We need the piece that brings the camera head's wires out through the crawler's roof and turns them forward into a connector. 150 a year.

Take the centre of the roof's 11 mm wire hole as datum. A nylon bush in that hole stands 4 mm above the flat roof. Two blind M3 threads, 5.5 deep, lie 13 mm to the left and right. The connector is a bulkhead socket, M16 x 1.5 with 7 mm of thread and a 21 mm flange. It must face forward, with its seat 18 mm ahead of the datum. Two 3 mm leads run up through the hole to it. To the left, a flat strip on the roof has its edge 24 mm from the datum. Everything works under 10 m of sewer water, and the joint to the roof must stay tight.

This is a hollow elbow, so I mill it from a 36 x 32 x 22 block of 6061 and anodise it. The socket's axis sits 11 mm up, which leaves 0.5 mm between its 21 mm flange and the roof.

An 11.2 mm bore rises 15 mm from below, over the bush. The M16 tap hole from the front runs on until it breaks into that bore, so the leads have one open way round the corner. Around the bore's mouth a 15.6 mm recess, 1.15 deep, takes a 12 x 1.5 O-ring and squeezes it 23%.

Two M3 screws pass down at 13 mm each side, with their heads sunk 6.5 mm. They stay 3.5 mm outside the O-ring's recess, so water in the screw holes can't get past the seal. Half the width is 18 mm, which clears the strip by 6. The top slopes down at the rear.

CAD program (build123d, mm):

```python
"""Lead outlet."""

import math
from functools import cache
from build123d import *

OUTLET_FRONT = 18
OUTLET_SCREW_X = 13
LEAD_Z = 11
COARSE = {1.6: 0.35, 2: 0.4, 2.5: 0.45, 3: 0.5, 4: 0.7, 5: 0.8, 6: 1, 8: 1.25}
POINT = math.tan(math.radians(20))
UP = (0, 0, 1)
DOWN = (0, 0, -1)
RIGHT = (1, 0, 0)
AHEAD = (0, 1, 0)


def at(origin, way=UP, across=None):
    """The place of something whose Z axis points that way."""
    return Plane(origin=origin, z_dir=way, x_dir=across or (AHEAD if abs(way[0]) > 0.9 else RIGHT)).location


def section(*corners, plane=Plane.XZ):
    """A closed outline through (radius, z) corners; a third number chamfers that corner."""
    points = []
    for k, corner in enumerate(corners):
        here = Vector(*corner[:2])
        if len(corner) == 2:
            points.append(here)
        else:
            points += [here + (Vector(*near[:2]) - here).normalized() * corner[2] for near in (corners[k - 1], corners[(k + 1) % len(corners)])]
    return Face(Wire.make_polygon([plane.from_local_coords(p) for p in points]))


def sink(hole, way, mouths):
    """Cuts a hole at each point of a face that looks that way."""
    with Locations(*[at(mouth, way) for mouth in mouths]):
        add(hole, mode=Mode.SUBTRACT)


@cache
def hole_shape(*corners):
    return Solid.revolve(section((0, 0), *corners), 360, Axis.Z)


def plain(d, depth, lead=0):
    mouth = [(d / 2 + lead, 0), (d / 2, -lead)] if lead else [(d / 2, 0)]
    return hole_shape(*mouth, (d / 2, -depth), (0, -depth))


def tapped(m, depth, pitch=None):
    """A blind thread, with the tap drill running on below it."""
    pitch = pitch or COARSE[m]
    core, end = (m - pitch) / 2, depth + 2 * pitch
    return hole_shape((m / 2, 0), (m / 2, -depth), (core, -depth), (core, -end), (0, -end - core * POINT))


def counterbored(d, depth, head, head_depth):
    return hole_shape((head / 2, 0), (head / 2, -head_depth), (d / 2, -head_depth), (d / 2, -depth), (0, -depth))


with BuildPart() as outlet:
    extrude(section((-14, 0), (OUTLET_FRONT, 0), (OUTLET_FRONT, 22), (-3, 22), (-14, 13), plane=Plane.YZ), 18, both=True)
    sink(plain(11.2, 15), DOWN, [(0, 0, 0)])
    sink(plain(15.6, 1.15), DOWN, [(0, 0, 0)])  # for a 12 x 1.5 O-ring
    sink(tapped(16, 9.5, 1.5), AHEAD, [(0, OUTLET_FRONT, LEAD_Z)])
    sink(counterbored(3.4, 22, 6, 6.5), UP, [(x, 0, 22) for x in (-OUTLET_SCREW_X, OUTLET_SCREW_X)])

result = outlet.part
```
